The sliding glass front of a clean bench hangs on two ropes that run in front of the cabinet's posts. A bracket at each top corner joins glass to rope. Widths are from the glass's centre line, depths forward from its front face, heights from its hole line.

- Glass: M4 screws from behind at 310 and 392 mm, with a 1 mm washer in front of the glass.
- Post: begins at 415.5 mm; its face is 10.5 mm forward. The bracket travels 330 mm along it.
- Rope: leaves its pulley 441.7 mm out and 15.5 mm forward, pulling up with 27 N. Its eye, 9 mm across, takes an M4 screw.
- A rubber stop, centred 425 mm out, has its underside 352 mm up. A careless push can put 100 N on one side.
- One side carries a switch magnet, 23 x 14 mm, centred 432 mm out and 13 mm down, on two screws 14 mm apart.
- Fixed lugs begin at 458 mm.
- 800 a year; ethanol is used nearby.

The bracket has to step from the glass, round the post's edge, to the rope. Two opposite 90° bends do that in one piece of 2 mm DC01 steel, laser cut, folded and zinc plated.

The step is 13.5 mm. It puts the outer plate 4 mm in front of the post and under the point where the rope leaves its pulley. The web passes the post's edge with 3.5 mm to spare, and the plate ends at 452 mm, 6 mm short of the lugs.

The height of 44 mm sets the stroke: the top edge is 22 mm above the hole line and meets the stop after 330 mm. It also backs the whole magnet, which sits just below the rope's eye.

A 100 N push on the stop twists the plate at the outer glass screw: 3 x 100 x 13.5 / (38.6 x 2²) = 26 MPa, which is low for this steel.

Three 5.4 mm holes take M4 clinch nuts. The magnet's 2.3 mm holes are repeated above the hole line. Turned upside down, the same part fits the other side, and either can carry the magnet.

CAD program (OpenSCAD, mm):

```openscad
// Hanger, as it sits on the right. x runs out from the glass's centre line, y up from
// the hole line, z forward from the back of the inner plate, 1 mm in front of the glass.

$fn = 96;

T = 1.2;  // the cabinet's sheet
BRACKET_T = 2;  // this part's sheet; the inside radius of both bends is one thickness
HALF = 495.5;
POST = 80;
INNER = HALF - POST;
GLASS_N = 10.5;
HANGER_H = 44;
HANGER_HOLES = [310, 392];
ROPE_N = -5;
WASHER_T = 1;
HANGER_FRONT = ROPE_N - BRACKET_T / 2;
SHAFT = 50;
ROPE_X = INNER + T + SHAFT / 2;
CONTACT_X = 432;
CONTACT_HOLES = 14;
MAGNET_DROP = 13;
CLINCH_M4 = 5.4;

step = GLASS_N - WASHER_T - HANGER_FRONT - BRACKET_T;
x_start = HANGER_HOLES[0] - 12;
x_bend = 412;  // sharp corner of the underside
lip = 40;

function arc(c, r, from, to, n = $fn / 4) =
    [for (i = [0 : n]) let (a = from + (to - from) * i / n) c + r * [cos(a), sin(a)]];

// Side view of the folded sheet: base, riser and lip.
module profile(t) {
    lower = [x_bend - 2 * t, 2 * t];
    upper = [x_bend + t, step - t];
    polygon(concat(
        [[x_start, 0]],
        arc(lower, 2 * t, -90, 0),
        arc(upper, t, 180, 90),
        [[x_bend + lip, step], [x_bend + lip, step + t]],
        arc(upper, 2 * t, 90, 180),
        arc(lower, t, 0, -90),
        [[x_start, t]]
    ));
}

// Round holes through the wall at each place.
module holes(d, places, reach = 8) {
    for (p = places)
        translate(p) cylinder(d = d, h = 2 * reach, center = true);
}

module hanger() {
    difference() {
        rotate([90, 0, 0])
            linear_extrude(HANGER_H, center = true)
                profile(BRACKET_T);
        holes(CLINCH_M4, [for (x = HANGER_HOLES) [x, 0, 0]]);
        holes(CLINCH_M4, [[ROPE_X, 0, step]]);
        holes(2.3, [for (i = [-1, 1], j = [-1, 1])
            [CONTACT_X + i * CONTACT_HOLES / 2, j * MAGNET_DROP, step]]);
    }
}

hanger();
```
